A carriage slides down 65 mm to drive a screw. A fixed slot sensor must see when it is 1 mm from the end of that travel. This part rides on the carriage and blocks the beam until then.

Datum: the carriage's flat side face and the upper of two M3 threads in it, the other 10 mm below.
- Beam: 29 mm above the upper thread when the carriage is up.
- Sensor slot: 5 mm wide, centred 8.5 mm out from the face; its mouth is 8.5 mm and its floor 18.5 mm behind the threads.
- The travel can be set from 55 to 69 mm, and the part must follow by hand adjustment.
- A spring passes 4 mm in front of the threads, so keep behind it.
- The screws are reached from the side.
- No load but its own weight; dust and oil mist. 400 a year.

With no load to carry, thin sheet will do: 1 mm stainless 304, laser cut and bent twice, with no paint to rub off in the sensor.

The section is a Z. A foot lies on the carriage, a web steps outwards 1.5 mm in front of the sensor, and a blade turns back into the slot. The blade is centred 8.5 mm out, which leaves 2 mm on each side. It enters 8 mm and stops 2 mm short of the floor.

The top must be 29 + 65 − 1 = 93 mm above the upper screw. With 18 mm below that screw, the part is 111 mm long.

The foot has one slot, 3.4 mm wide, with its end centres 24 mm apart. Two screws 10 mm apart leave 14 mm of adjustment: 4 mm up and 10 mm down, which matches travels of 69 and 55 mm. The foot's front edge is 3.5 mm from the screws, behind the spring.

The slot does not hold the part upright. Its 0.4 mm of play over 10 mm between the screws lets the top lean 3.9 mm forwards or back, more than the 1.5 mm before the sensor or the 2 mm to the slot's floor. So at each adjustment the carriage is lowered to the end of its travel, and the screws are tightened with a 1.5 mm shim between the web's top and the sensor.

The model, in FreeCAD:

```python
"""Flag. A foot on the carriage's side, a web, and a blade that runs in the sensor's slot.

The carriage's face is x = 19. The threads lie on y = 46.5, with the sensor behind them (+y).
z = 0 is the flag's lower end, 18 below the upper thread.
SENSOR_Z, FLAG_Z and FLAG_SCREWS are heights on the machine with the carriage up, where the flag's lower end is at FLAG_Z.
"""

import FreeCAD as App
import Part
from FreeCAD import Vector

APPROACH = 15  # the first part of the carriage's travel
BIT_FEED = 50  # the rest of it, which can be set
STROKE = APPROACH + BIT_FEED
METRIC = {3: (0.5, 3.4, 6.5, 5.5, 2.5), 4: (0.7, 4.5, 8, 7, 3), 5: (0.8, 5.5, 9.5, 8.5, 4), 6: (1, 6.6, 11, 10, 5)}
SLIDE_RIGHT = 19
FLAG_T, FLAG_X = 1, 27  # the blade's inner face
FLAG_FOOT, FLAG_WEB, FLAG_BLADE = 43, 52.5, 63  # y of the foot's edge, the web and the blade's edge
SENSOR_Z = -85
FLAG_Z = -132
FLAG_L = SENSOR_Z + STROKE - 1 - FLAG_Z  # its top leaves the beam 1 before the end of the travel
FLAG_SCREW_Y = 46.5
FLAG_SCREWS = (-114, -124)
FEED_SETTINGS = (40, 54)  # BIT_FEED can be set within this range, and the flag's slot follows it
UP = Vector(0, 0, 1)


def outline(corners):
    """A polygon in XY with square corners; a corner with a third number is rounded to that radius."""
    points = [Vector(c[0], c[1], 0) for c in corners]
    ends, arcs = [], []
    for i, corner in enumerate(corners):
        point = points[i]
        if len(corner) == 3:
            radius = corner[2]
            start = point + (points[i - 1] - point).normalize() * radius
            end = point + (points[(i + 1) % len(points)] - point).normalize() * radius
            centre = start + end - point
            middle = centre + (point - centre).normalize() * radius
            ends.append((start, end))
            arcs.append([Part.Arc(start, middle, end).toShape()])
        else:
            ends.append((point, point))
            arcs.append([])
    edges = []
    for i, arc in enumerate(arcs):
        edges.append(Part.LineSegment(ends[i - 1][1], ends[i][0]).toShape())
        edges += arc
    return Part.Face(Part.Wire(edges))


FLAG_SLOT = [z - FLAG_Z + BIT_FEED - feed for z, feed in zip(FLAG_SCREWS, FEED_SETTINGS)]  # heights of its two ends

foot, web, blade = SLIDE_RIGHT + FLAG_T, FLAG_WEB + FLAG_T, FLAG_X + FLAG_T
flag = outline([(SLIDE_RIGHT, FLAG_FOOT), (foot, FLAG_FOOT), (foot, FLAG_WEB, FLAG_T), (blade, FLAG_WEB, 2 * FLAG_T), (blade, FLAG_BLADE),
                (FLAG_X, FLAG_BLADE), (FLAG_X, web, FLAG_T), (SLIDE_RIGHT, web, 2 * FLAG_T)]).extrude(UP * FLAG_L)

top, bottom = FLAG_SLOT
radius = METRIC[3][1] / 2
left, right = FLAG_SCREW_Y - radius, FLAG_SCREW_Y + radius
slot = Part.Wire([
    Part.LineSegment(Vector(SLIDE_RIGHT, right, bottom), Vector(SLIDE_RIGHT, right, top)).toShape(),
    Part.Arc(Vector(SLIDE_RIGHT, right, top), Vector(SLIDE_RIGHT, FLAG_SCREW_Y, top + radius), Vector(SLIDE_RIGHT, left, top)).toShape(),
    Part.LineSegment(Vector(SLIDE_RIGHT, left, top), Vector(SLIDE_RIGHT, left, bottom)).toShape(),
    Part.Arc(Vector(SLIDE_RIGHT, left, bottom), Vector(SLIDE_RIGHT, FLAG_SCREW_Y, bottom - radius), Vector(SLIDE_RIGHT, right, bottom)).toShape(),
])
flag = flag.cut(Part.Face(slot).extrude(Vector(FLAG_T, 0, 0)))

result = flag
Part.show(result)
```
